- Joins a toy robot's leg to its pelvis, and passes the leg's swing to a rocker and an arm rod. The same piece must serve left and right.
- Datum: hip axis at the centre plane; x outward, y back.
- Bearing: 11.2 mm bore, x 10.2 to 15.7.
- Thigh socket: x 16 to 29.2, 9.1 mm square with 2.5 mm corners at its mouth, narrowing evenly to 8.8 mm. A 2.3 mm tapping screw enters along the axis at x = 29.5.
- A 4 × 40 mm steel axle runs through both hips.
- Rocker fork: slot 4.2 mm high, centred at x = 8.75, y = −14.5.
- Arm rod: on a shoulder screw (2.3 mm thread, 4 mm long) at y = −8.5, seating at x = 6.2.
- Two leads of 0.9 mm must pass the bearing.
- The opposite crank's space starts at x = 0.
- Swing 14° each way; 67 N down the leg at x = 29.5; 3 N at the fork.
- 200,000 a year.

Acetal slides dry in the bearing and the fork, and its strength suits the root of the square. There 67 N × 13.8 mm = 925 N mm acts on about 99 mm³, or 9 MPa. The worst section is the root of the sleeve round the axle, at the lever. The bearing is short and loose, so the axle stops the crank's tilt, and presses on the sleeve's end with up to 925 N mm / 15.5 mm = 60 N. Then 60 N × 7.3 mm = 438 N mm acts on about 23 mm³, or 19 MPa, a third of acetal's yield strength of some 60 MPa.

The journal is 11.05 mm across. Outside it the 9 mm square tapers slightly toward its end for the mould, and has a pilot hole for the screw. The axle's bore ends just past x = 20.

A 2.5 mm lever carries the rod screw's boss and, in front, a 4 mm ball on a tapered neck. The ball can roll and slide in the fork as the crank swings through its arc. The mould parts through the ball, so no slide is needed.

A groove 2.3 mm wide along the back holds both leads, one above the other, about 4 mm from the axis, where the swing hardly moves them. The shape is alike above and below, so turning it over makes the other side's crank.

The model, in CadQuery:

```python
"""Hip crank."""

import math
import cadquery as cq

DRAFT = 0.7
PIN_DRAFT = 0.55
PILOT_D = 1.9
LEG_X = 29.5
THIGH_HALF = 13.5
HIP_D = 11
HIP_FLATS = 9
HIP_AXLE = (4, 40)
LEVER_X, LEVER, BALL_R, BALL_D = 8.75, 2.5, 14.5, 4
ROD_X = 5
ROD_R = 8.5
ROD_PIN = 2.4


def post(at, d, h0, h1, draft=DRAFT):
    """A round post or hole along x, d across at h0, narrowing toward h1."""
    height = abs(h1 - h0)
    tip = d / 2 - height * math.tan(math.radians(draft))
    cone = cq.Solid.makeCone(d / 2, tip, height, cq.Vector(h0, *at), cq.Vector(math.copysign(1, h1 - h0), 0, 0))
    return cq.Workplane(obj=cone)


def bore_of(at, d, mouth, floor):
    """The hole that a core pin leaves: d across behind its lead-in, a little narrower at its floor."""
    way = math.copysign(1, floor - mouth)
    return post(at, d, mouth - way * 0.1, floor, PIN_DRAFT).union(lead_in(at, d, mouth, way))


def lead_in(at, d, level, way, size=0.3):
    """The chamfer of a hole whose mouth lies at level; way is 1 if the hole runs on along x, else -1."""
    return post(at, d + 2 * size + 0.1, level - way * 0.05, level + way * (size + 0.1), 45)


HIP_END = cq.Sketch().rect(HIP_FLATS, HIP_FLATS).vertices().fillet(2.5).reset()
WIRE_GROOVE = cq.Sketch().rect(4.1, 2.3).vertices().fillet(0.5).reset()


def make_hip_crank():
    inner, outer, wall, eye = LEVER_X - LEVER / 2, LEVER_X + LEVER / 2, LEG_X - THIGH_HALF - 0.2, (-ROD_R, 0)

    # The lever: an outline round the hip and the rod's eye
    hip_r, eye_r = HIP_D / 2 + 0.9, 2.7
    s = (hip_r - eye_r) / ROD_R
    c = math.sqrt(1 - s**2)
    crank = (
        cq.Workplane("YZ", origin=(inner, 0, 0))
        .moveTo(-hip_r * s, -hip_r * c)
        .threePointArc((hip_r, 0), (-hip_r * s, hip_r * c))
        .lineTo(-ROD_R - eye_r * s, eye_r * c)
        .threePointArc((-ROD_R - eye_r, 0), (-ROD_R - eye_r * s, -eye_r * c))
        .close()
        .extrude(LEVER)
    )

    # The hip's journal, its square end and the bosses
    square = cq.Workplane("YZ", origin=(wall, 0, 0)).placeSketch(HIP_END).extrude(LEG_X - wall, taper=DRAFT)
    crank = (
        crank.union(post((0, 0), HIP_D + 0.05, outer, wall))
        .union(square)
        .union(post((0, 0), HIP_AXLE[0] + 2.6, inner, 0.15))
        .union(post(eye, 5, inner, ROD_X + ROD_PIN / 2))
    )

    # The ball and its neck
    neck = (
        cq.Workplane("XZ", origin=(LEVER_X, -ROD_R - 1.5, 0))
        .circle(3.7 / 2)
        .extrude(BALL_R - ROD_R - 1.5, taper=8)
    )
    ball = cq.Workplane("XY", origin=(LEVER_X, -BALL_R, 0)).sphere(BALL_D / 2)
    crank = crank.union(neck).union(ball)

    # The bores and the wire's groove
    groove = (
        cq.Workplane("YZ", origin=(inner, 5.45, 0))
        .placeSketch(WIRE_GROOVE)
        .extrude(LEG_X + 1 - inner, taper=-DRAFT)
    )
    return (
        crank.cut(bore_of((0, 0), HIP_AXLE[0] + 0.43, 0.15, HIP_AXLE[1] / 2 + 0.3))
        .cut(bore_of(eye, PILOT_D, ROD_X + ROD_PIN / 2, outer + 1))
        .cut(bore_of((0, 0), PILOT_D, LEG_X, HIP_AXLE[1] / 2 + 1.5))
        .cut(groove)
    )


result = make_hip_crank()
```
